This part hangs a front caster from the right-hand rocker of a delivery robot. The datum is the caster's swivel axis at the top of its plate, which is 50 mm square with four M5 on a 36 mm square. The rocker ends in a flat face that leans 25 degrees to the rear. Four M6 threads in it are 16 mm apart sideways and 13 along the face; the lower pair is 58 mm behind the datum and 49.5 above, and the pattern's middle is 13 mm outboard. A fixed chassis wall has its outer face 7 mm inboard of the datum. Its front edge stands 69 mm behind the datum, and slants forward to 55 mm between 70 and 80 mm up; the part rocks 5 degrees each way beside it. A camera housing needs a radius of 10 mm free round a point 26 mm straight ahead. The caster trails by 20 mm in any direction and can push up with 400 N. We build 2,000 a year.

A seat and a leaning upright are all that is needed, so one piece of S235 with a single bend does it, cut by laser and zinc plated.

The thickness follows from the worst swivel position, with the wheel 20 mm ahead of the axis. Then 400 N act 78 mm from the lower screws, which makes 31 N·m. There the upright is 56 mm wide less two 6.6 mm holes, and 42.8 × 5² / 6 = 178 mm³ sees 174 MPa. In 4 mm sheet it would be 272, above the yield of 235. So it is 5 mm, which also gives the caster's M5 screws threads in the sheet itself.

The width of 56 mm backs the caster plate out to both sides. Higher up, the inboard side is cut away on a slant to leave 30 mm, so that it passes the chassis wall. A bite of 10 mm radius in the front edge clears the camera.

The part in CadQuery (millimetres):

```python
"""Right caster arm. x runs to the rear, y outboard and z up from the floor; the brief's datum, on the caster's swivel axis at the top of its plate, is at (-155, 0, 80)."""

from math import cos, radians, sin, tan
import cadquery as cq

SIDES = (1, -1)  # the robot's left and right

CLEAR = {3: 3.4, 4: 4.5, 5: 5.5, 6: 6.6, 10: 10.5}  # clearance holes
WHEEL_R = 82.5
ARM_X = 150
ARM_W = 30
ARM_NOSE = -108
ARM_TILT = 25
AXLE_SINK = 6.5
NOSE_SCREWS = [(side * x, z) for x, z in ((8, 8), (8, 21)) for side in SIDES]  # across the arm, and above its underside
CASTER_X = 137
CASTER_Y = 155
CASTER_H = 80
CASTER_PLATE = (50, 2.5)
CASTER_PITCH = 36
CASTER_ARM_T, CASTER_ARM_W, CASTER_ARM_TAPER, CASTER_ARM_BITE = 5, 56, (14, 30, 38), 20

half, offset, (low, high, top) = CASTER_ARM_W / 2, ARM_X - CASTER_X, CASTER_ARM_TAPER
tilt = radians(ARM_TILT)

# the arm's nose, as the caster's arm sees it: x across, y up the face, z into it
NOSE = cq.Plane(
    origin=(
        ARM_NOSE * cos(tilt) - AXLE_SINK * sin(tilt),
        0,
        WHEEL_R - ARM_NOSE * sin(tilt) - AXLE_SINK * cos(tilt),
    ),
    xDir=(0, 1, 0),
    normal=(cos(tilt), 0, -sin(tilt)),
)

# the sheet's section, with sharp corners at the bend
end_x = -CASTER_Y - CASTER_PLATE[0] / 2 - 1
outer_top = NOSE.toWorldCoords((0, top, 0))
inner_top = NOSE.toWorldCoords((0, top, -CASTER_ARM_T))
outer_z, inner_z = CASTER_H, CASTER_H + CASTER_ARM_T
outer_x = outer_top.x - (outer_top.z - outer_z) * tan(tilt)
inner_x = inner_top.x - (inner_top.z - inner_z) * tan(tilt)

arm = (
    cq.Workplane("XZ")
    .polyline([
        (end_x, outer_z),
        (outer_x, outer_z),
        (outer_top.x, outer_top.z),
        (inner_top.x, inner_top.z),
        (inner_x, inner_z),
        (end_x, inner_z),
    ])
    .close()
    .extrude(half, both=True)
)
arm = arm.edges(cq.NearestToPointSelector((inner_x, 0, inner_z))).fillet(CASTER_ARM_T)
arm = arm.edges(cq.NearestToPointSelector((outer_x, 0, outer_z))).fillet(2 * CASTER_ARM_T)

arm = (
    arm.copyWorkplane(cq.Workplane(NOSE))
    .polyline([(-half, low), (offset - ARM_W / 2, high), (offset - ARM_W / 2, top + 1), (-half, top + 1)])  # it clears the chassis wall
    .close()
    .pushPoints([(offset + x, z) for x, z in NOSE_SCREWS])
    .circle(CLEAR[6] / 2)
    .cutBlind(CASTER_ARM_T + 1, both=True)
)

arm = (
    arm.copyWorkplane(cq.Workplane("XY", origin=(-CASTER_Y, 0, CASTER_H)))
    .rarray(CASTER_PITCH, CASTER_PITCH, 2, 2)
    .circle(5 / 2)
    .cutBlind(CASTER_ARM_T)
)
arm = (
    arm.copyWorkplane(cq.Workplane("XY", origin=(end_x, 0, CASTER_H)))
    .circle(CASTER_ARM_BITE / 2)  # it clears the camera's pocket
    .cutBlind(CASTER_ARM_T)
)

result = arm
```
